- Connects the last bend of a trumpet's tubing to the bell's stem, on one straight axis, and widens the air way between them.
- Datum: the end of the bend's tube. That tube is 15 mm outside with a 14.2 mm bore.
- The stem starts 11 mm further on: 18 mm bore, 0.5 mm wall, its radius growing by 0.064 mm per mm.
- Another tube runs alongside, its surface 15 mm from this axis.
- Soft-soldered at both ends. Separate braces take knocks on the bell; this joint sees only about 5 N from breath pressure.
- Visible, handled, wet inside.
- 500 a year.

The air way must grow from 14.2 to 18 mm in the 11 mm between the two tube ends. A plain internal cone does that, starting and finishing flush with its neighbours' bores. Since everything is round about one axis, the piece is turned, in 70/30 brass.

At the small end, a socket of 15.1 mm takes 4 mm of the bend's tube and stops it on a shoulder. At the large end, the stem enters 4 mm. That socket is tapered like the stem's outside, with 0.1 mm on the diameter for solder, so the gap stays even along the lap.

The outside follows the inside: 16.2 mm over the small socket, then a cone to 20.8 mm. The wall over the stem is about 0.6 mm at its thinnest. At 10.4 mm radius it clears the tube alongside by more than 4 mm.

The part in CadQuery (millimetres):

```python
"""Bell ferrule, about Z from its small end at z = 0. The bend's tube ends at z = 4, and the stem starts at z = 15."""

import cadquery as cq

LAP, LAP_PLAY = 4, 0.1  # depth of a soldered socket, and its play on the diameter
TAIL_FERRULE = 16.2
BELL_BOW = 15
BELL_BOW_BORE = 14.2
BELL_WALL = 0.5
BELL_NECK, BELL_SEAM = (15, 9), (105, 14.8)  # the stem's ends, as (length, inside radius)
BELL_SLOPE = (BELL_SEAM[1] - BELL_NECK[1]) / (BELL_SEAM[0] - BELL_NECK[0])


def bell_radius(length):
    """Inside, along the straight cone."""
    return BELL_NECK[1] + (length - BELL_NECK[0]) * BELL_SLOPE


neck, socket = BELL_NECK[0], (BELL_BOW + LAP_PLAY) / 2
lap = [(bell_radius(z) + BELL_WALL + LAP_PLAY / 2, z) for z in (neck + LAP, neck)]
r = lap[0][0] + 0.6

result = (
    cq.Workplane("XZ")
    .polyline([
        (socket, 0),
        (TAIL_FERRULE / 2, 0),
        (TAIL_FERRULE / 2, LAP),
        (r, neck - 1),
        (r, neck + LAP),
        *lap,
        BELL_NECK[::-1],
        (BELL_BOW_BORE / 2, LAP),
        (socket, LAP),
    ])
    .close()
    .revolve(360, (0, 0, 0), (0, 1, 0))
    .edges(cq.selectors.NearestToPointSelector((0, 0, neck - 1)))
    .fillet(3)
)
```
